A track frame swings on the end of a turning drive shaft, and this piece is the housing at the frame's top. It holds two sealed 6205 bearings (52 mm outside, 15 mm wide). Measured outward along the shaft from the inner bearing's inboard side, they occupy 0 to 15 and 77 to 92 mm, and their inner rings are clamped along the shaft over a sleeve. Three rectangular legs, 20 mm wide, are welded on from below, centred near 20, 52 and 74 mm. Inboard, a sprocket turns about the same axis; its recess, 84 mm across, reaches out to 4 mm. The load is 2,850 N upward at 6 mm inboard of the datum, in mud and water, so the space between the bearings must take grease. The yearly need is 80.

Welding three legs to one side pulls any bore out of round, so this is a thick ring of S355, turned first and bored to size after welding. The outside is 70 mm: 9 mm of wall to weld to, and 7 mm of air all round inside the sprocket's recess. The length of 96 mm covers both bearings with 2 mm to spare at each end.

One bore of 51.98 mm runs right through, so both seats are cut in line, and each outer ring is a light press. Shoulders would prevent that. Instead, two circlip grooves, 55 mm in diameter, lie just inside the bearings. They leave at least 0.1 mm beside each ring, so clamping the inner rings over their sleeve can't load the balls sideways. An M8 thread in the top, between the grooves, lets the cavity be packed with grease, which keeps water away from the bearings' inner seals.

The part in CadQuery (millimetres):

```python
"""Boss. Z runs outward along the shaft from the ring's inboard end, 2 mm inboard of the datum; X points up.

BOSS_X and GREASE_X are counted from the vehicle's middle, where the datum lies at 484.
"""

import cadquery as cq

BOSS_D, BOSS_X, BOSS_BORE = 70, (482, 578), 51.98  # bore M7
BOSS_BEARING, BOSS_SINK = (25, 33.6, 52, 15), 2  # 6205
CIRCLIP, CIRCLIP_GROOVE = (45.6, 55, 2), 2.15  # DIN 472 52 x 2: inside, groove, thickness
GREASE_X = 551

BOSS_L, BOSS_SEAT_L = BOSS_X[1] - BOSS_X[0], BOSS_SINK + BOSS_BEARING[3]
BOSS_GROOVES = (BOSS_SEAT_L + 0.1, BOSS_L - BOSS_SEAT_L - 0.1 - CIRCLIP_GROOVE)  # 0.1 clear of the outer rings, so that clamping the inner rings can't preload the balls

part = (
    cq.Workplane("XY")
    .circle(BOSS_D / 2)
    .circle(BOSS_BORE / 2)
    .extrude(BOSS_L)
    .edges("%CIRCLE")
    .chamfer(1)
)
for z in BOSS_GROOVES:
    part = part.cut(cq.Workplane("XY", origin=(0, 0, z)).circle(CIRCLIP[1] / 2).extrude(CIRCLIP_GROOVE))

grease_hole = cq.Workplane("YZ").center(0, GREASE_X - BOSS_X[0]).circle(8 / 2).extrude(BOSS_D)

result = part.cut(grease_hole)
```
